- Function: the last shaft of a small assembly robot. It carries the tool below the arm's tip and is turned by a belt.
- Tool interface, from the lower end at 0: a stub 16 h7, 25 mm long, with a flat for an M5 set screw at 9 mm.
- Lower bearing at 26 to 31 mm: bore 17, inner ring 19.9 mm outside. It goes on over the stub and takes the hanging load.
- Belt pulley at 32.5 to 45.5 mm: bore 8, M4 set screw at 39 mm, on the same side as the tool's.
- Spacer ring at 45.5 to 47 mm, then the upper bearing at 47 to 52 mm, bore 8.
- Both bearings slide by hand in their housings.
- Loads: 5 kg hanging; 1.4 N m peak; 73 N of belt pull; 55 N sideways at the load's centre, taken 70 mm below the lower end, when the arm accelerates at peak torque.
- Tools are changed often, by hand, in workshop air.
- Yearly need: 300.

Frequent tool changes would wear through a plating on the stub, so I turn the spindle from 303 stainless and leave it bare.

The stub is drawn at 15.99 mm, within h7's 15.982 to 16 mm; 15.98 mm would miss it by 0.002 mm. The 17 mm bearing slides over the 16 mm stub and is pressed onto its own k5 seat. Above it a collar, 19.5 mm across and 1.5 mm thick, rests on the inner ring and hands the payload to it, clear of the outer ring. From there up the shaft is 8 mm for pulley, ring and upper bearing, 52 mm in all.

The 8 mm root above the collar is the weak section. The 55 N acts 98.5 mm below the lower bearing's middle, so the upper bearing, 21 mm away, pushes back with 258 N. Over 17 mm that bends the root to 87 N/mm², before belt pull, which 303 bears well.

The stub's flat is 1 mm deep and runs only from 4 to 14 mm. Full diameter remains below it, so a loosened tool catches on the screw before it falls.

The part in CadQuery (millimetres):

```python
"""Spindle. Its lower end, the brief's 0, lies at z = 198."""

import cadquery as cq

LEAD_IN = 0.3
FORE_LOW = 223
FORE_FLOOR = 229
FORE_CEILING = 245
FORE_BELT_Z = 237
SHAFT_D = 8
COLLAR_T = 1.5
FLAT = 0.5
STUB_D, STUB_LOW, SPINDLE_D = 16, 198, 17  # tool stub 16 h7, 25 long
BEARINGS = {  # bore, outside, width, inner ring's outside
    "688": (8, 16, 5, 10.6)}


def flat_on(diameter, z0, z1, depth=FLAT):
    """The flat of a shaft, on which a set screw bears."""
    return (
        cq.Workplane("XY", origin=(diameter / 2 - depth, 0, z0))
        .box(diameter / 2 + depth, 2 * diameter, z1 - z0, centered=(False, True, False))
    )


SHAFT_TOP = FORE_CEILING + BEARINGS["688"][2]

collar, stub = FORE_FLOOR + COLLAR_T, STUB_D - 0.01  # within h7, 15.982 to 16
spindle = (
    cq.Workplane("XZ")
    .polyline([
        (0, STUB_LOW),
        (stub / 2 - 0.8, STUB_LOW),
        (stub / 2, STUB_LOW + 0.8),
        (stub / 2, FORE_LOW),
        (SPINDLE_D / 2 - LEAD_IN, FORE_LOW),
        (SPINDLE_D / 2, FORE_LOW + LEAD_IN),
        (SPINDLE_D / 2, FORE_FLOOR),
        (19.5 / 2, FORE_FLOOR),
        (19.5 / 2, collar),
        (SHAFT_D / 2, collar),
        (SHAFT_D / 2, SHAFT_TOP - 0.5),
        (SHAFT_D / 2 - 0.5, SHAFT_TOP),
        (0, SHAFT_TOP),
    ])
    .close()
    .revolve(360, (0, 0), (0, 1))
    .cut(flat_on(SHAFT_D, FORE_BELT_Z - 4, FORE_BELT_Z + 4))
    .cut(flat_on(STUB_D, STUB_LOW + 4, STUB_LOW + 14, 1))
)

result = spindle
```
